The hollow rod of an electric cylinder needs a front end that buyers can attach to. Datum: the rod's front face.

- Rod: 25 mm outside, with an M18 x 1 internal thread 18 mm deep.
- Inside, a turning screw comes as close as 19.2 mm behind the datum.
- Buyers fit ISO 8139 rod eyes and ISO 8140 clevises, M12 x 1.25, with a jam nut, and must be able to hold the rod against its torque.
- At assembly, a rod seal and a 25 mm bush slide on over this part.
- Axial load 1,500 N, and 4,070 N in a stall, both ways.
- Tightened into the rod with 40 N m.
- Open to workshop dust and handling.
- 400 a year.

Push, pull and a jam nut's torque all pass through this piece, so I turn it from solid C45 and black it.

A 22 mm collar seats on the rod's face and carries the push. It stays under 25 mm, so seal and bush slide over it. Two flats, 20 mm apart and 7 mm long, take the spanner.

Behind the collar, the M18 x 1 spigot is 16 mm long and stops 3.2 mm short of the screw. In front, the M12 x 1.25 stud is 20.5 mm long, and a relief 10 mm across and 2.5 mm wide lets the die run out. That neck is the weakest section: 4,070 N on 78.5 mm² gives 52 MPa. The stud is 3.5 mm shorter than the 24 mm of ISO 15552, which saves length but leaves less thread for a jam nut.

CAD program (CadQuery, mm):

```python
"""Rod end."""

import cadquery as cq

EDGE_BREAK = 0.3
RELIEF_W, RELIEF_DEPTH = 2, 0.75  # relief of the M18 x 1 spigot; the depth is also its end chamfer
END_M = 18
END_SPIGOT_L = 16
END_COLLAR_D, END_COLLAR_L, END_FLATS, END_FLAT_L = 22, 7.5, 20, 7
STUD_M = 12
STUD_L = 20.5
STUD_CHAMFER = 1
STUD_RELIEF_D, STUD_RELIEF_W = 10, 2.5


def half_section(*points):
    """The sketch to revolve about z, through (diameter, z) points."""
    return cq.Workplane("XZ").polyline([(d / 2, z) for d, z in points]).close()


def spanner_flats(across, z, length):
    """What two flats take off a shaft, from z on."""
    return (
        cq.Workplane("XY", origin=(0, 0, z))
        .pushPoints([(-across, 0), (across, 0)])
        .rect(across, 2 * across)
        .extrude(length)
    )


STUD_END = -END_COLLAR_L - STUD_L

END_OUTSIDE = [
    # stud
    (0, STUD_END),
    (STUD_M - 2 * STUD_CHAMFER, STUD_END),
    (STUD_M, STUD_END + STUD_CHAMFER),
    (STUD_M, -END_COLLAR_L - STUD_RELIEF_W),
    (STUD_RELIEF_D, -END_COLLAR_L - STUD_RELIEF_W),
    (STUD_RELIEF_D, -END_COLLAR_L),
    # collar
    (END_COLLAR_D - 2 * EDGE_BREAK, -END_COLLAR_L),
    (END_COLLAR_D, -END_COLLAR_L + EDGE_BREAK),
    (END_COLLAR_D, 0),
    # spigot
    (END_M - 2 * RELIEF_DEPTH, 0),
    (END_M - 2 * RELIEF_DEPTH, RELIEF_W),
    (END_M, RELIEF_W),
    (END_M, END_SPIGOT_L - RELIEF_DEPTH),
    (END_M - 2 * RELIEF_DEPTH, END_SPIGOT_L),
    (0, END_SPIGOT_L),
]

result = (
    half_section(*END_OUTSIDE)
    .revolve(360, (0, 0, 0), (0, 1, 0))
    .cut(spanner_flats(END_FLATS, -END_COLLAR_L, END_FLAT_L))
)
```
